A toy robot's head carries a solar panel that a child tilts toward the sun. The neck joins it to the torso's top, which slopes down forward at 23.5 degrees. Datum: the top's upper edge; x runs down the slope, z square to it, in mm.

- Hexagonal socket in the top at x = 4, 4.55 across flats at its inner end and drafted to 4.7 at the mouth; a hook can catch 5.5 deep.
- A dome on the top, centred at x = 14.5, is 12.6 across at its foot and 5 high. The neck must clear it.
- Hinge axis, across the robot, at x = -2.65, z = 4.84. Two 3.2 pivots come in from the sides and stop 1.6 from the middle.
- The head's hinge bar leaves a gap of 10.4 for the neck.
- Two bought O-rings, 3 x 1, give the friction.
- The head's flat underside is 3.9 above the hinge. It must stop at 4.5 degrees nose down, and again 45 degrees further back.
- Head: at most 15 g, centred within 10 of the hinge.
- 100,000 a year.

The head can pull on the hinge with 0.15 N × 10 mm = 1.5 N mm, and friction has to hold that. Each O-ring sits in a 4.8 mm seat round a pivot. The space left is 0.8 mm for a 1 mm cord, so the ring is squeezed by a fifth. Whether that holds a warm head is to be tested.

Two cheeks, 10 mm over both, fit the gap with 0.2 mm a side. Their tops have two flats, each 3.9 mm from the hinge and 45 degrees apart, so the head's underside lands flat at both ends of its travel and no separate stop is needed. The 4.2 mm space between the cheeks saves a solid 10 mm block, but the walls aren't even: each cheek is 2.9 mm thick and the floor between them 1.5 mm. The first mouldings are to be checked for sink at the ring seats.

Below, a hexagonal peg with a slit and a hook clicks into the torso and can't turn. A ruff, 25 mm across and 5 mm high, curves forward from the cheeks round the dome and is open at the front. The cheeks end 1 mm short of the dome.

It is moulded in ABS. Two slides form the pivot holes and ring seats from the sides.

CAD program (CadQuery, mm):

```python
"""Neck."""

from math import cos, radians, sin, tan
import cadquery as cq


def polar(length, angle, start=(0, 0)):
    """The point at that length and angle from start."""
    return (start[0] + length * cos(radians(angle)), start[1] + length * sin(radians(angle)))


def lean(height, angle=1):
    """What a drafted wall loses over its height."""
    return height * tan(radians(angle))


RIB_DRAFT = 0.8
WALL = 1.5
PEG, PEG_LENGTH, FIT = 4.5, 6, 0.05  # a fixed peg is round or hexagonal and slides into its socket
SOCKET = PEG + FIT
SLIT = (-0.1, 0.9)  # from and to, off the peg's axis
CATCH = 1.3
HOOK = 0.3
HOOK_LAND = 0.1
HOOK_WIDTH = 1.4
HOOK_TIP = 4.2
HOOK_WINDOW = (1.6, 2.15, 3.7)  # over a hook that is moulded on end: its width, and from and to off the peg's axis
RUN = 0.2  # clearance of a turning pin
LEAD_IN = 0.3
CROWN = (5, 82.3)
TOP_SLOPE = 23.5
SEAT_DEPTH = 5.5  # how deep in the torso's top the peg's hook catches
HINGE, HEAD_ANGLE, HEAD_TILT = (4.5, 87.8), 4.5, 45
RUFF_AT, RUFF_RADIUS, RUFF_TOP, RUFF_INNER, RUFF_HEIGHT, RUFF_BULGE = 11.5, 12.6, 10.5, 9.1, 5, 9
RUFF_GAP, RUFF_HOLLOW, RUFF_HOLLOW_ARC = (7.6, 4.3), (11.2, 10.2, 3), 220
NECK_PEG_AT, NECK_FRONT = 4, 7.2
CHEEKS, CHEEK_GAP, CHEEK_CREST, STOP_LENGTH = 10, 4.2, 6, 3.8
PIVOT = 3.2
O_RING_SEAT = 4.8
O_RING_SEAT_DEPTH = 1.3
TRAY_UNDER = 3.9


def socket(diameter, depth, lead_in=LEAD_IN):
    """The cutter for a round hole down from z = 0, with a lead-in at its mouth."""
    radius = diameter / 2
    return (
        cq.Workplane("XZ")
        .polyline([(0, 0), (radius + lead_in, 0), (radius, -lead_in), (radius, -depth), (0, -depth)])
        .close()
        .revolve(360, (0, 0, 0), (0, 1, 0))
    )


def flared_block(length, width, height, origin):
    """A block on that origin, whose drafted walls open upwards."""
    spread = 2 * lean(height, RIB_DRAFT)
    return (
        cq.Workplane("XY", origin=origin)
        .rect(length, width)
        .workplane(offset=height)
        .rect(length + spread, width + spread)
        .loft(ruled=True)
    )


def hook_ring(bore):
    """The profile of a hook, all round a peg that hangs from z = 0; its back meets the socket's end at that depth."""
    radius = SOCKET / 2
    return (
        cq.Workplane("XZ", origin=(0, 0, -bore))
        .polyline([
            (0, HOOK),
            (0, -CATCH),
            (HOOK_TIP / 2, -CATCH),
            (radius + HOOK, -HOOK - HOOK_LAND),
            (radius + HOOK, -HOOK),
            (radius - HOOK, HOOK),
        ])
        .close()
        .revolve(360, (0, 0, 0), (0, 1, 0))
    )


def hook(bore):
    """The hook on the +y side of that peg."""
    side = (
        cq.Workplane("XY")
        .box(HOOK_WIDTH, PEG, 2 * PEG_LENGTH, centered=(True, False, True))
        .translate((0, 0, -PEG_LENGTH))
    )
    return hook_ring(bore).intersect(side)


def hook_window(height, bore):
    """The cutter for the window through which the mould forms the hook's back, up to that height: it leaves no undercut."""
    width, inner, outer = HOOK_WINDOW
    window = flared_block(width, outer - inner, bore + HOOK + height, (0, (inner + outer) / 2, -bore - HOOK))
    return window.cut(hook_ring(bore))


def over_corners(flats):
    """A hexagon's width over its corners."""
    return flats / cos(radians(30))


def plain_peg(bore):
    """A drafted peg with a tapered tip; it hangs from z = 0."""
    return (
        cq.Workplane("XY")
        .polygon(6, over_corners(PEG + 2 * lean(bore, RIB_DRAFT)))
        .workplane(offset=-bore)
        .polygon(6, over_corners(PEG))
        .workplane(offset=-CATCH)
        .polygon(6, over_corners(PEG - 2 * LEAD_IN))
        .loft(ruled=True)
    )


def kit_peg(bore):
    """The kit's fixed peg, hanging from z = 0: one half is rigid, and the tongue on its +y side carries the hook."""
    length, (near, far) = bore + CATCH, SLIT
    spread = lean(length, RIB_DRAFT)
    slit = (
        cq.Workplane("YZ", origin=(-PEG, 0, 0))
        .polyline([(near, 0), (near - spread, -length), (far + spread, -length), (far, 0)])
        .close()
        .extrude(2 * PEG)
        .edges("|X")
        .edges(">Z")
        .fillet((far - near) / 3)
    )
    return plain_peg(bore).union(hook(bore)).cut(slit)


NECK_HINGE = polar(HINGE[1] - CROWN[1], 90 + TOP_SLOPE, polar(HINGE[0] - CROWN[0], TOP_SLOPE))


def ruff_hollows():
    """The cutter for the ruff's front opening and for the hollow under its two horns."""
    foot, roof, height = RUFF_HOLLOW
    hollow = (
        cq.Workplane("XZ")
        .polyline([(RUFF_INNER - 1, 0), (foot, 0), (roof, height), (RUFF_INNER - 1, height)])
        .close()
        .revolve(RUFF_HOLLOW_ARC, (0, 0, 0), (0, 1, 0))
        .rotate((0, 0, 0), (0, 0, 1), -RUFF_HOLLOW_ARC / 2)
    )
    opening = (
        cq.Workplane("YZ")
        .polyline([(-RUFF_GAP[0], 0), (RUFF_GAP[0], 0), (RUFF_GAP[1], RUFF_HEIGHT), (-RUFF_GAP[1], RUFF_HEIGHT)])
        .close()
        .extrude(RUFF_RADIUS + 1)
    )
    return hollow.union(opening).translate((RUFF_AT, 0, 0))


def make_neck():
    """The origin is the upper edge of the torso's top; x runs down the slope."""
    level = 90 + TOP_SLOPE - HEAD_ANGLE  # square to the head's underside at its two stops
    raised = level + HEAD_TILT
    front = polar(STOP_LENGTH, level - 90, polar(TRAY_UNDER, level, NECK_HINGE))
    crest = polar(TRAY_UNDER / cos(radians(HEAD_TILT / 2)), level + HEAD_TILT / 2, NECK_HINGE)
    rear = polar(STOP_LENGTH, raised + 90, polar(TRAY_UNDER, raised, NECK_HINGE))
    heel = rear[0] - lean(rear[1])

    # Two cheeks, whose flats stop the head's underside
    cheeks = (
        cq.Workplane("XZ", origin=(0, CHEEKS, 0))
        .polyline([(heel, 0), (NECK_FRONT, 0), (NECK_FRONT, WALL), front, crest, rear])
        .close()
        .extrude(2 * CHEEKS)
        .edges(cq.selectors.NearestToPointSelector((crest[0], 0, crest[1])))
        .fillet(CHEEK_CREST)
    )
    drafted = cq.Workplane("XY").rect(4 * NECK_FRONT, CHEEKS).extrude(2 * RUFF_HEIGHT + 1, taper=RIB_DRAFT)
    neck = cheeks.intersect(drafted)

    # The ruff
    ruff = (
        cq.Workplane("XZ", origin=(RUFF_AT, 0, 0))
        .moveTo(RUFF_TOP, RUFF_HEIGHT)
        .lineTo(RUFF_INNER + lean(RUFF_HEIGHT), RUFF_HEIGHT)
        .lineTo(RUFF_INNER, 0)
        .lineTo(RUFF_RADIUS, 0)
        .radiusArc((RUFF_TOP, RUFF_HEIGHT), -RUFF_BULGE)
        .close()
        .revolve(360, (0, 0, 0), (0, 1, 0))
    )
    neck = neck.union(ruff).cut(ruff_hollows())
    neck = neck.cut(flared_block(4 * NECK_FRONT, CHEEK_GAP, 2 * RUFF_HEIGHT, (0, 0, WALL)))

    pivot = (
        cq.Workplane("XZ", origin=(NECK_HINGE[0], CHEEKS / 2, NECK_HINGE[1]))
        .circle((PIVOT + RUN) / 2)
        .extrude(CHEEKS)
    )
    neck = neck.cut(pivot)
    for side in (-1, 1):
        seat = socket(O_RING_SEAT, O_RING_SEAT_DEPTH).rotate((0, 0, 0), (1, 0, 0), -90 * side)
        neck = neck.cut(seat.translate((NECK_HINGE[0], side * CHEEKS / 2, NECK_HINGE[1])))

    neck = neck.union(kit_peg(SEAT_DEPTH).translate((NECK_PEG_AT, 0, 0)))
    return neck.cut(hook_window(2 * RUFF_HEIGHT, SEAT_DEPTH).translate((NECK_PEG_AT, 0, 0)))


result = make_neck()
```
